Please draw the cover for a service window in the front deck of a washing drone. Through the window a fitter reaches the motor plugs; closed, it keeps spray from the electronics on the deck.

From the window's centre, x forward: the opening is 56 mm along x and 110 mm across, with 10 mm corners. M3 nuts sit in the deck at (±29, ±56). A foam gasket, 3 mm thick when free, goes between cover and deck and should be squeezed to 2 mm.

An electronics case begins at x = 51, and lead grommets begin 68 mm to each side. Nearer still, a screw head 3 mm high begins at x = 37, and behind the window the deck's foam rim seal reaches to x = -37. No load beyond the gasket's push. 200 a year.

The cover only has to stay flat on its gasket, so it is a plain plate of 2 mm 6061-T6, laser-cut, tumbled and anodised. No bends or ribs are needed.

It overlaps the window by 7 mm all round, which gives the foam a continuous land and makes the plate 70 × 124 mm. That keeps 16 mm from the electronics case and 6 mm from the grommets, but only 2 mm from the screw head in front and from the rim seal behind, so the overlap can't grow along x.

The four 3.4 mm holes match the nuts. The 6 mm corner radius is centred on them, so 4.3 mm of metal surrounds each hole on the outside. On the inside the window's rounded corner leaves 5.5 mm between the hole's centre and the opening.

On foam alone, nothing stops the screws at the gasket's 2 mm: tightened, they crush it at the corners and bow the cover. So each screw has a bought aluminium spacer, 2 mm long and 6 mm across, between cover and deck. The spacers are glued to the cover, so that none drops through the window when it is opened. The gasket's designer is asked to open its four holes to 6 mm; that still leaves 3 mm of foam outside each spacer and 2.5 mm inside.

The model, in CadQuery:

```python
"""Deck hatch."""

import cadquery as cq

CLEAR = {3: 3.4, 4: 4.5, 5: 5.5}
PLATE_T = 2
PLATE_WINDOW = (312, 0, 56, 110, 10)  # over the plugs: x, y, length, width, corner radius
HATCH_RIM = 7
HATCH_R = 6
HATCH_SCREWS = [(x, y) for x in (-29, 29) for y in (-56, 56)]  # each with a 2 mm spacer glued under the cover


def make_deck_hatch():
    """Shuts the window in the front deck."""
    length, width = (size + 2 * HATCH_RIM for size in PLATE_WINDOW[2:4])
    return (
        cq.Workplane("XY")
        .box(length, width, PLATE_T, centered=(True, True, False))
        .edges("|Z")
        .fillet(HATCH_R)
        .faces(">Z")
        .workplane(origin=(0, 0, PLATE_T))
        .pushPoints(HATCH_SCREWS)
        .hole(CLEAR[3])
    )


result = make_deck_hatch()
```
